This slewing plate of a welding robot, 300 a year, sits on a reducer's output face, 212 across at height 0, with nine M10 threads at radius 78. At height 55 it carries a motor (pilot 95, four M8 on 115, axis 76.5 out), whose 39 mm pinion drives a 120 mm gear on the main axis up to height 20, and a shoulder bracket with a foot of 99 x 116 that starts 50 in front of the axis. Round a fixed 45 mm tube it holds the gear's bearing (78 outside, 10 wide, from height 23) and a 62 x 8 seal above that; a 20 mm stop pin at radius 133, movable in 30° steps, hangs from height 9 down to −3 and takes 40 kN, while the drives bring 1280 N m of twist and 2500 of tilt. On top it also carries a frame of cable plugs (two M4, 40 apart), a cable cover (two M5) and an M6 grease nipple for the gear, and a 6 mm pin, pushed up from the base at radius 138, enters it at height 9 to find the axis's zero.

The stop pin decides the material. In a 20 mm socket 32 deep, 40 kN presses the mouth with about 340 MPa, which ductile iron bears in a hole. I sand cast the plate deck up and mill it from both sides.

It is a thick disc, 296 across with a lobe under the bracket's foot, rather than a ribbed shell, because sockets, gear room and screws fill its 55 mm of height. Ten sockets at 30° steps let this pin and a second one limit the swing to a sector.

A collar 3 deep centres the plate on the reducer. The gear room is 126 wide, so the nine M10 at radius 78 pass outside it; they hold 9 x 53 x 0.12 x 0.078 = 4.5 kN m by friction, against 1.28. The bearing's seat has 0.02 of slip and 0.5 of end room, so it never fights the reducer's bearings. Six M12 come up from below into the bracket's foot, which is also dowelled. The stop sets the dowels' size and places: 40 kN at radius 133 twist the foot with up to 5.3 kN m, of which the screws hold 6 x 76 x 0.12 x 0.037 = 2.0 by friction, and two 10 mm dowels, 42 apart between the screws, would have to bear 3.3 / 0.042 = 79 kN each, where even hardened ones shear at about 55. So I press in hardened dowels of 12 x 40, half in each piece, near the foot's corners, at (62, −14) and (136, 78). 118 apart, these bear 28 kN each, where they shear at about 79, and press the mouths of their holes with 4 x 28 000 / (12 x 20) = 470 MPa, where ductile iron gives at about 600. I ask the bracket's designer for a 12 mm hole over the first and a slot of 12 x 13, pointing at it, over the second, both 21 deep.

The model, in CadQuery:

```python
"""Turntable. z = 0 is the floor, so height 0, the reducer's output face, lies at z = 217; x points to the front."""

import math
import cadquery as cq

PITCH = {4: 0.7, 5: 0.8, 6: 1, 8: 1.25}  # metric coarse
CLEAR = {10: 11, 12: 13.5}  # clearance holes
SINK = {10: 17.5, 12: 20}  # counterbores
LEAD = 0.5  # lead-in chamfer of bores, spigots and shaft ends
DRAFT = 1.5  # of cast walls, degrees
STOCK = 3  # on cast faces that are machined


def polar(radius, angle, about=(0, 0)):
    return about[0] + radius * math.cos(math.radians(angle)), about[1] + radius * math.sin(math.radians(angle))


def ring(d, count, start=0, about=(0, 0)):
    return [polar(d / 2, start + 360 * k / count, about) for k in range(count)]


def post(d, start, end, at, taper=0):
    """Cylinders at the spots from level start up to level end; with taper they narrow toward the end."""
    return cq.Workplane("XY", origin=(0, 0, start)).pushPoints(at).circle(d / 2).extrude(end - start, taper=taper)


J1_SERVO_PILOT, J1_SERVO_PCD, J1_SERVO_FLANGE = 95, 115, 10
J1_MOTOR_ANGLE = 137
J1_BOLTS = [polar(78, J1_MOTOR_ANGLE + group + step) for group in (60, 180, 300) for step in (-15, 0, 15)]
J1_CYCLOID_FACE, J1_CYCLOID_OUT = 212, 57
SLIP, FLOAT = 0.02, 0.5  # a support bearing's outer ring slides in its seat and stands clear of the shoulder, so that it never fights the reducer's own
J1_BEARING = (60, 78, 10)
J1_SEAL = (45, 62, 8)
BASE_TOP = 160
ZERO_AT = polar(138, 236)
TROUGH_ANGLE = 163
CARRIER = BASE_TOP + J1_CYCLOID_OUT
DECK, DECK_R, SKIRT, STEP_R = 272, 148, 226, 120  # the turntable's top and rim
MODULE = 1.5
PINION_TEETH = 24
GEAR_TEETH = 78
J1_MOTOR_AT = polar(MODULE * (PINION_TEETH + GEAR_TEETH) / 2, J1_MOTOR_ANGLE)
GEAR_ROOM = 240
BRACKET_SCREWS = [(80, -6), (128, -6), (76, 30), (123, 35), (64, 60), (104, 72)]
BRACKET_SCREW_LEVEL = 242
BRACKET_DOWELS = [(62, -14), (136, 78)]  # hardened, and far apart: they take the twist that the screws can't hold when the stop pin strikes
BRACKET_FOOT = (50, -26, 149, 90)
JUNCTION_ANGLE = 225
JUNCTION_OUT = 108
JUNCTION_SCREWS = ring(40, 2, JUNCTION_ANGLE + 90, polar(JUNCTION_OUT + 6, JUNCTION_ANGLE))
HOOD_SCREWS = [(-132, -46), (-15, -76)]
DOG_D = 20
DOG_R = 133
DOG_LOW = SKIRT - 12
DOG_TOP = SKIRT + 32
DOG_SOCKETS = ring(2 * DOG_R, 12, TROUGH_ANGLE - 90)[:10]  # the dog, which is the stop pin, sits in the last and leaves J1 its full turn; the dog and a second such pin, set in two of the others, limit J1 to a sector in steps of 30 degrees
DOG_THREAD_END = DOG_LOW + 5.5 + 45 + math.ceil(1.5 * PITCH[5])
J1_NIPPLE, J1_SEAL_AT = (28, 42), 260


def turntable_body():
    # turntable and shoulder bracket are two castings
    body = (
        cq.Workplane("XZ")
        .polyline([
            (0, CARRIER - 6), (STEP_R - 0.5, CARRIER - 6), (STEP_R, SKIRT - STOCK),
            (DECK_R - 1.3, SKIRT - STOCK), (DECK_R, DECK + STOCK), (0, DECK + STOCK),
        ])
        .close()
        .revolve(360, (0, 0), (0, 1))
        .edges(cq.selectors.RadiusNthSelector(1))
        .fillet(2)
    )
    u0, v0, u1, v1 = BRACKET_FOOT
    top = cq.Plane(origin=((u0 + u1) / 2, (v0 + v1) / 2, DECK + STOCK), xDir=(1, 0, 0), normal=(0, 0, -1))
    foot = (
        cq.Workplane(top)
        .placeSketch(cq.Sketch().rect(u1 - u0, v1 - v0).vertices().fillet(4))
        .extrude(DECK + STOCK - 247, taper=DRAFT)
    )
    return body.union(foot)


def tapped(body, d, reach, at):
    """Threads in the deck for screws that reach so far into it."""
    deep = reach + math.ceil(1.5 * PITCH[d])
    # the tapping drill goes three pitches further
    return body.copyWorkplane(deck).pushPoints(at).cboreHole(d - PITCH[d], d, deep, deep + 3 * PITCH[d])


deck = cq.Workplane("XY", origin=(0, 0, DECK))

# underside and deck
turntable = turntable_body().intersect(
    cq.Workplane("XY", origin=(0, 0, CARRIER - 3)).rect(400, 400).extrude(DECK - CARRIER + 3)
)

# carrier seat, gear room, bearing seat, inner ring relief, seal seat and tube hole
carrier_r = J1_CYCLOID_FACE / 2
bearing_r = (J1_BEARING[1] + SLIP) / 2
bearing_end = GEAR_ROOM + J1_BEARING[2] + FLOAT
seal_r = J1_SEAL[1] / 2
seal_low = J1_SEAL_AT - J1_SEAL[2]
turntable = turntable.cut(
    cq.Workplane("XZ")
    .polyline([
        (0, CARRIER - 3),
        (carrier_r + LEAD, CARRIER - 3), (carrier_r, CARRIER - 3 + LEAD), (carrier_r, CARRIER),
        (63, CARRIER), (63, GEAR_ROOM),
        (bearing_r + LEAD, GEAR_ROOM), (bearing_r, GEAR_ROOM + LEAD), (bearing_r, bearing_end),
        (36.5, bearing_end), (36.5, seal_low),
        (seal_r + LEAD, seal_low), (seal_r, seal_low + LEAD), (seal_r, J1_SEAL_AT),
        (23.5, J1_SEAL_AT), (23.5, DECK), (0, DECK),
    ])
    .close()
    .revolve(360, (0, 0), (0, 1))
)

# dog face
turntable = turntable.cut(
    cq.Workplane("XY", origin=(0, 0, SKIRT - STOCK - 1)).circle(DECK_R + 1).circle(STEP_R + 1).extrude(STOCK + 1)
)

# bracket screws, from below
turntable = (
    turntable
    .cut(post(SINK[12], CARRIER - 3, BRACKET_SCREW_LEVEL, BRACKET_SCREWS))
    .cut(post(CLEAR[12], BRACKET_SCREW_LEVEL, DECK + STOCK, BRACKET_SCREWS))
)

# zeroing hole; the drill before a reamer goes 1 further
turntable = (
    turntable
    .cut(post(6, SKIRT, SKIRT + 12, [ZERO_AT]))
    .cut(post(5.8, SKIRT + 12, SKIRT + 13, [ZERO_AT]))
)

# dog sockets and their threads
turntable = (
    turntable
    .cut(post(DOG_D, SKIRT, DOG_TOP, DOG_SOCKETS))
    .cut(post(DOG_D + 2 * LEAD, SKIRT, SKIRT + LEAD, DOG_SOCKETS, 45))
    .cut(post(5, DOG_TOP, DOG_THREAD_END, DOG_SOCKETS))
    .cut(post(5 - PITCH[5], DOG_THREAD_END, DOG_THREAD_END + 3 * PITCH[5], DOG_SOCKETS))
)

# motor seat and pinion room
turntable = (
    turntable.copyWorkplane(deck)
    .pushPoints([J1_MOTOR_AT])
    .cboreHole(43, J1_SERVO_PILOT, 4)
    .cut(cq.Solid.makeCone(
        J1_SERVO_PILOT / 2 + LEAD, J1_SERVO_PILOT / 2, LEAD,
        cq.Vector(*J1_MOTOR_AT, DECK), cq.Vector(0, 0, -1),
    ))
)

# J1 output screws; these and the bracket's screws bear on the iron, with sealant under their heads
turntable = turntable.copyWorkplane(deck).pushPoints(J1_BOLTS).cboreHole(CLEAR[10], SINK[10], 12)

# threads for the motor, the turret junction and the cable cover
turntable = tapped(turntable, 8, 22 - J1_SERVO_FLANGE, ring(J1_SERVO_PCD, 4, J1_MOTOR_ANGLE + 45, J1_MOTOR_AT))
turntable = tapped(turntable, 4, 16 - 6, JUNCTION_SCREWS)
turntable = tapped(turntable, 5, 12 - 3, HOOD_SCREWS)

# bracket dowel holes
turntable = turntable.copyWorkplane(deck).pushPoints(BRACKET_DOWELS).cboreHole(11.8, 12, 20, 21)

# grease way
turntable = turntable.copyWorkplane(deck).pushPoints([J1_NIPPLE]).cboreHole(5, 6, 8)

result = turntable
```
